A side guard on a milling machine has a frame of 40 mm square posts, 950 mm apart in the clear. Over the posts' outer faces lie a steel panel below and a clear window above; between their edges a 10 mm gap runs across the guard. Something must close that gap from behind and back up both edges. Taking the sheets' plane as datum, a level 80 mm cutter, turned a little so that its rim leads, can come within 15.7 mm of it when the machine overruns into its buffers. Eight guards are built a year.

The cutter decides the thickness. A rail of the posts' own 40 mm tube would stand in its way; only 15.7 mm are free behind the sheets. A flat bar 12 mm thick, flush with the posts' outer faces, leaves 3.7 mm even in an overrun.

The bar is 60 mm high, centred on the window's lower edge. It backs the window by 30 mm and the panel by 20 mm, with the gap between covered.

Someone may lean on the joint. With 300 N in the middle of the 950 mm span, the moment is 71 N m, and over 1.44 cm³ that makes 49 MPa, which S235 bears easily. The bar is sawn to the clear width and welded between the posts. It needs no holes.

The part in CadQuery (millimetres):

```python
"""Guard rail. A flat bar behind the joint of panel and window, out of the cutter's reach.
Drawn about its own middle: x points out of the guard, y up and z along the bar; the sheets' plane is x = 6."""

import cadquery as cq

front, back = -1040, -10
tube = 40
rail_h = 60
rail_t = 12

guard_l = back - front

half = guard_l / 2 - tube

result = cq.Workplane("XY").box(rail_t, rail_h, 2 * half)
```
